Please design the link between the roll and pitch joints of a robot's left hip. Roll (y, rearward) and pitch (x, outboard) cross at 0, z up.

Roll side: a 15 mm shaft along y, with bearing inner rings at y = −22 and 32 that may be touched up to 19 mm diameter. A 6 mm cross pin locks it. The link rolls 45 degrees outward and 20 inward, between the hip bracket's cheeks, whose faces lie at y = −22 and 32, and under the roll motor, 38 mm across, whose axis lies 68 above the roll axis.

Pitch side: the thigh's eye, radius 19 and 18 thick, runs midway in a gap from x = 54 to x = 76. It swings 125 degrees forward and 15 back, with the thigh hanging down. The inner bearing, 28 × 10, lies inboard of x = 54; the outer one is in the gear drum. The gear drum lands at x = 92 with a 28 mm pilot, 14 deep, six M4 and two 3 mm dowels on a 35 circle: one M4 straight up, the dowels in front and behind. The pilot's play must be taken up.

While the pitch shaft is pressed in, a 19 mm anvil from inboard must back the inner bearing's inner ring.

Peak torque: 72 N m roll, 64 N m pitch. Indoors. Two a year.

Three features follow from the neighbours: a hub on the roll shaft, a fork round the thigh's eye, and an arm joining them. 7075-T6 milled from the block gives all of them in one piece, with both pitch seats bored in line.

The anvil needs a way in, so a 20 mm hole runs along the pitch axis through hub and arm. The roll shaft crosses this way, so the pitch shaft must be pressed in first. The arm is 34 × 26 mm. With the hole its second moment is about 41,500 mm⁴, so the roll peak gives 72,000 × 13.6 / 41,500 = 24 MPa. The hole would cut into a cross pin at the hub's middle, so the pin sits 14 mm ahead of the hole's axis.

The fork is open below and in front, because the thigh swings that way. Its cheeks, 13 and 16 mm thick, are tied above and behind the eye. An M3 set screw in the front of the outer cheek presses on the drum's pilot and takes up its play.

The model, in build123d:

```python
"""Left hip cantilever."""

import functools
import math
from build123d import *

THIGH_OUT = 65
PITCH = {2: 0.4, 2.5: 0.45, 3: 0.5, 4: 0.7, 5: 0.8, 6: 1, 8: 1.25}
TIGHT = 0.02
SNUG = 0.01
LEAD = 0.4
BEARINGS = {"6902": (15, 28, 7, 19.2), "3902": (15, 28, 10, 19.2), "F686": (6, 13, 5, 8.2), "F685": (5, 11, 5, 6.9), "623": (3, 10, 4, 5.2)}
SHAFT_D, RACE_D, SEAT_W, _ = BEARINGS["6902"]  # most joints run on two 6902
LEG_SEAT_W = BEARINGS["3902"][2]  # hip pitch and knee carry the roll moment on two double-row bearings: 3.8 kN each, 50 apart
SEAT_D = RACE_D - SNUG  # shafts are drawn at the bearings' bores, and are turned to k5
LAND_D, LIP_D = 19, 24  # shoulders that touch the inner ring only, the outer ring only
END_PLAY = 0.05


class Large:
    """Flat strain wave gear, size 20, and its drum. z = 0 is the ring's seat; the input is toward +z."""
    name, kind, ratio = "Large", "Large", 160
    od, seat, width, pcd, screws, pitch_d = 70, 0, 6, 62, 12, 50.8
    cup_face, boss_d, boss_t, cup_bore, cup_pcd, cup_screw, cup_screws, washer_t = -8, 32, 3, 16, 24, 4, 9, 1
    hub_d, hub_top, stub_d, bearing = 14, 10.5, 6, "F686"
    drum_d, lip, cavity_d, cover_top, nose_d, bearing_top = 72, 1.5, 54, 16, 26, 22
    flange_end, belt_w, flange_z, sleeve_top = -12.5, 9, 22.5, 20.5
    floor, drum_end, neck_d, neck_end, neck_pcd = -17, -20, 42, -30, 35
    notch, sensor_z = 135, -10.5


class Leg(Large):
    """Hip pitch and knee: the near bearing lies in the drum's neck, right under the cup, bored in one chucking with the ring's seat."""
    floor, drum_end, retainer_t, pilot_end, pilot_screw_z = -18, -21, 1, -44, -41


NECK_SCREWS = 6
NECK_DOWELS = (90, 270)
DOWEL_D = 3
DOWEL_IN = 5.5
CHEEK_R = 21
CHEEK_T = 16
FAR_CHEEK_T = 13
EYE_R = 19
PIN_D = 6 - TIGHT
LEG_GAP = 22
HIP_GAP = 54
HIP_FORK_TOP, HIP_FORK_BACK, HIP_FRONT = 28, 31, -22
HIP_FORK_HEEL, THIGH_ROOM = (41, -9), [(20, 20, 4.2), (23, 2, 5.2), (26.5, -8.5, 5.2)]  # a wall ties the cheeks behind the eye; its steps: y, top, corner. The heel has no effect, as the fork is cut off at HIP_FORK_BACK
ANVIL_WAY, ROLL_PIN_Y = 20, -14  # an anvil reaches the pitch fork's far inner ring through hub and arm; the roll shaft's pin lies ahead of its way
X, Y, Z = Vector(1, 0, 0), Vector(0, 1, 0), Vector(0, 0, 1)


def side(x):
    """Sketch plane (y, z) at x."""
    return Plane.YZ.offset(x)


def front(y):
    """Sketch plane (x, z) at y; it extrudes toward -y."""
    return Plane.XZ.offset(-y)


def facing(at, way, x=None):
    """A place whose z looks that way; its x is up, or along x, unless given."""
    return Plane(at, x_dir=x or (X if abs(Vector(way).Z) > 0.5 else Z), z_dir=way).location


def circle_of(pcd, angles, z=0, at=Location()):
    """Points on a bolt circle; angles may be a count."""
    angles = [360 * k / angles for k in range(angles)] if isinstance(angles, int) else angles
    return [(at * Rot(0, 0, a) * Pos(pcd / 2, 0, z)).position for a in angles]


def outline(*points):
    """A face through (u, v) or (u, v, corner radius)."""
    spots, ends, edges = [Vector(*p[:2]) for p in points], [], []
    for k, point in enumerate(points):
        p = spots[k]
        a, b = (spots[k - 1] - p).normalized(), (spots[(k + 1) % len(spots)] - p).normalized()
        half, r = math.radians(a.get_angle(b)) / 2, point[2] if len(point) > 2 else 0
        ends.append((p + a * (r / math.tan(half)), p + (a + b).normalized() * (r / math.sin(half) - r), p + b * (r / math.tan(half))) if r else (p, None, p))
    for (start, middle, end), (after, _, _) in zip(ends, ends[1:] + ends[:1]):
        if middle is not None:
            edges.append(Edge.make_three_point_arc(start, middle, end))
        if (after - end).length > 1e-6:
            edges.append(Edge.make_line(end, after))
    face = Face(Wire(edges))
    return face if face.normal_at().Z > 0 else -face


def both_sides(*points):
    """The outline whose right half is given."""
    return outline(*points, *[(-p[0], *p[1:]) for p in reversed(points)])


def chamfered(points):
    """A lathe profile (radius, z) from points (diameter, z) or (diameter, z, chamfer)."""
    spots, out = [Vector(p[0] / 2, p[1]) for p in points], []
    for k, point in enumerate(points):
        if len(point) > 2:
            out += [spots[k] + (spots[j] - spots[k]).normalized() * point[2] for j in (k - 1, (k + 1) % len(spots))]
        else:
            out.append(spots[k])
    return [(round(p.X, 4), round(p.Y, 4)) for p in out]


def section(points):
    """The half section of a round piece about z."""
    return Face(Wire.make_polygon([(r, 0, z) for r, z in chamfered(points)]))


def bore(*stages, point=False, lead=0):
    """The room of a stepped hole from z = 0 down: stages are (diameter, depth)."""
    points, top = [(0, 0)], 0
    if lead:
        points, top = [(0, 0), (stages[0][0] + 2 * lead, 0)], -lead
    for d, depth in stages:
        points, top = points + [(d, top), (d, -depth)], -depth
    return Solid.revolve(section(points + [(0, top - point * stages[-1][0] / 2 / math.tan(math.radians(70)))]), 360, Axis.Z)


def tapped(size, depth):
    return bore((size, depth), (round(size - PITCH[size], 1), depth + round(4 * PITCH[size])), point=True)


def drill(room, way, spots, clean=True):
    """Cuts that hole at each spot of a face that looks that way."""
    add([room.moved(facing(spot, way)) for spot in spots], clean=clean, mode=Mode.SUBTRACT)


def fork_bores(at, way, gap, beyond, width=SEAT_W, cheek=CHEEK_T):
    """The far bearing's seat and the seat of the drum's pilot, bored in line from the drum's side, each with its lead-in; threads and dowel holes for the drum."""
    drill(bore((SEAT_D, cheek + gap + width), (LIP_D, cheek + gap + width + beyond), lead=LEAD), way, [at])
    drill(tapped(4, 8) if cheek == CHEEK_T else bore((4, cheek)), way, circle_of(Large.neck_pcd, NECK_SCREWS, 0, facing(at, way)))
    drill(bore((DOWEL_D - TIGHT, DOWEL_IN), (DOWEL_D - 0.2, DOWEL_IN + 2), point=True), way, circle_of(Large.neck_pcd, NECK_DOWELS, 0, facing(at, way)))
    if gap:
        drill(bore((SEAT_D, width), lead=LEAD), way, [Vector(at) - way * (cheek + gap)])


def pilot_screw_hole(x, z):
    """In the front of a leg fork's near cheek, whose face is at x: a set screw takes up the play of the drum's pilot."""
    drill(bore((3, CHEEK_R - SEAT_D / 2 + 2)), -Y, [(x + Leg.pilot_screw_z - Leg.neck_end, -CHEEK_R - 1, z)])


@functools.cache
def make_left_hip_cantilever():
    inner, outer = THIGH_OUT - LEG_GAP / 2, THIGH_OUT + LEG_GAP / 2
    far, near, top = inner - FAR_CHEEK_T, outer + CHEEK_T, HIP_FORK_TOP
    with BuildPart() as arm:
        with BuildSketch(side(far)):
            add(outline((-CHEEK_R, top), (-CHEEK_R, -CHEEK_R, CHEEK_R), (HIP_FORK_HEEL[0], -CHEEK_R, 4), (*HIP_FORK_HEEL, 4), (HIP_FORK_BACK, 0, 8.5), (HIP_FORK_BACK, top)))
        extrude(amount=near - far)
        with BuildSketch(front(0)):
            add(outline((far, -30), (near, -30), (near, top, 4), (far, top, 8)))
        extrude(amount=HIP_FORK_BACK, both=True, mode=Mode.INTERSECT)
        with BuildSketch(side(inner)):  # the thigh swings 125 degrees forward, so the bridge lies behind and above the eye
            add(outline((-30, -30), (6, -30), (6, 40), (-30, 40)))
        extrude(amount=LEG_GAP, mode=Mode.SUBTRACT)
        for y, z, r in THIGH_ROOM:
            extrude(front(y) * Pos(THIGH_OUT, 0) * both_sides((LEG_GAP / 2, -30), (LEG_GAP / 2, z, r)), amount=y, dir=-Y, mode=Mode.SUBTRACT)
        with BuildSketch(front(HIP_FORK_BACK)):
            Circle(EYE_R)
        extrude(amount=HIP_GAP - 2)
        with BuildSketch(front(17)):
            add(outline((0, -12), (far, -12), (far, 14), (0, 14)))
        extrude(amount=34)
        add(bore((LAND_D, HIP_GAP - 2 * END_PLAY)).moved(facing((0, HIP_FRONT + END_PLAY, 0), -Y)))
        for s, z in ((1, 14), (-1, -12)):  # blends between hub and arm
            x = math.sqrt((EYE_R + 6.5) ** 2 - (abs(z) + 6.5) ** 2)
            with BuildSketch(front(17)):
                add(outline((0, 0), (x, 0), (x, z + s * 6.5)))
                with Locations((x, z + s * 6.5)):
                    Circle(6.5, mode=Mode.SUBTRACT)
            extrude(amount=34)
        drill(bore((SHAFT_D, HIP_GAP), lead=LEAD), -Y, [(0, HIP_FRONT + END_PLAY, 0)])
        drill(bore((PIN_D, 2 * CHEEK_R)), Z, [(0, ROLL_PIN_Y, CHEEK_R)])
        fork_bores((near, 0, 0), X, LEG_GAP, 1, LEG_SEAT_W)
        drill(bore((ANVIL_WAY, inner + CHEEK_R)), X, [(inner, 0, 0)])
        pilot_screw_hole(near, 0)
    return arm.part


result = make_left_hip_cantilever()
```
